An operator panel turns by hand about a vertical axis between two fixed arms. This part is its upper pivot, and the panel's cables run through it.

Datum: the panel's top face, on the axis.
- Panel: centring bore 20 mm; four M4 screws from below on a 33 mm circle, at 45° to the panel's front.
- Arm: underside 36 mm up. A plain bush, bore 20 mm, stands 1.5 mm below it and reaches 10 mm into it. Above the bush the arm's bore is 21 mm wide, and the cables' duct opens into its side from 18 mm above the underside. A spring washer 1.2 mm high, 28 mm outside, fits between the bush and this part.
- The panel may swing 80° either way. The arm has a curved groove, 5 mm deep and 7 mm wide, at 19 mm radius, whose middle lies straight behind the axis when the panel is in mid-swing; a 6 × 16 mm steel pin on this part runs in it and ends the swing.
- A hand may push 100 N at the panel's edge, 123 mm from the axis.
- Two 4.5 mm cables pass through.
- 40 a year, in view.

All the interfaces but the screws and the stop pin are round and share one axis, so this is a turned part. Aluminium 6061-T6 is light and anodises to a clean surface that runs well in a plastic bush.

The neck is 49 mm in diameter and 33.3 mm high, which leaves exactly the 2.7 mm for washer and bush flange. Its width gives the stop pin, at 19 mm radius, 2.5 mm of wall outside.

Below, a 4 mm pilot centres it in the panel. Above, a 19 mm spigot passes right through the bush. Both are 19.96 mm in diameter, for a free fit in 20 mm.

A push of 100 N at 123 mm puts 12,300 / 19 = 650 N on the pin. It is pressed 10 mm deep and stands out 6 mm, of which 3.3 mm enter the groove.

The 14 mm bore takes both cables and leaves the spigot a 3 mm wall. The cables, one of them the emergency stop's, rub on both its mouths when the panel turns, and sharp corners would wear through their sheaths. Each mouth is therefore rounded to a 1 mm radius; the spigot's end face keeps 1.5 mm.

The model, in CadQuery:

```python
"""Upper swivel."""

import cadquery as cq

PITCH = {3: 0.5, 4: 0.7, 5: 0.8, 6: 1, 8: 1.25, 10: 1.5, 14: 1, 20: 2.5}
CORE = {3: 2.5, 4: 3.3, 5: 4.2, 6: 5, 8: 6.8, 10: 8.5, 14: 13, 20: 17.5}
PIN_PRESS = 0.03
SLIP = 0.04
PANEL_Z = 1609
PANEL_H = 288
ARM_Z = 1789
BUSH_BORE = 20
BUSH_FLANGE = 1.5
WAVE_H = 1.2
SPIGOT_L, STOP_PIN, STOP_PIN_R, STOP_PIN_SEAT = 19, 6, 19, 10
NECK_D, NECK_CIRCLE, NECK_BORE = 49, 33, 14
NECK_L = ARM_Z - PANEL_Z - PANEL_H / 2 - BUSH_FLANGE - WAVE_H

SWIVEL_R, SWIVEL_END = (BUSH_BORE - SLIP) / 2, NECK_L + SPIGOT_L
SWIVEL_PILOT = [(SWIVEL_R - 0.5, -4), (SWIVEL_R, -3.5), (SWIVEL_R, 0), (NECK_D / 2, 0)]
SWIVEL_SPIGOT = [
    (NECK_D / 2, NECK_L),
    (SWIVEL_R, NECK_L),
    (SWIVEL_R, SWIVEL_END - 0.5),
    (SWIVEL_R - 0.5, SWIVEL_END),
]


def tapped(m, depth):
    """Blind tapped holes on the neck's bolt circle, up from z = 0."""
    circle = cq.Workplane("XY").polarArray(NECK_CIRCLE / 2, 45, 360, 4)
    thread = circle.circle(m / 2).extrude(depth)
    core = (
        cq.Workplane("XY")
        .polarArray(NECK_CIRCLE / 2, 45, 360, 4)
        .circle(CORE[m] / 2)
        .extrude(depth + 3 * PITCH[m])
    )
    return thread.union(core)


bore = NECK_BORE / 2
swivel = (
    cq.Workplane("XZ")
    .polyline([(bore, -4), *SWIVEL_PILOT, *SWIVEL_SPIGOT, (bore, SWIVEL_END)])
    .close()
    .revolve(360, (0, 0), (0, 1))
)
# the cables rub on both of its mouths
swivel = swivel.edges("%CIRCLE").edges(cq.selectors.RadiusNthSelector(0)).fillet(1)

swivel = swivel.cut(tapped(4, 10))

# stop pin seat
pin_d = STOP_PIN - PIN_PRESS
swivel = (
    swivel.copyWorkplane(cq.Workplane("XY", origin=(0, 0, NECK_L)))
    .pushPoints([(0, STOP_PIN_R)])
    .cskHole(pin_d, pin_d + 1, 90, depth=STOP_PIN_SEAT)
)

result = swivel
```
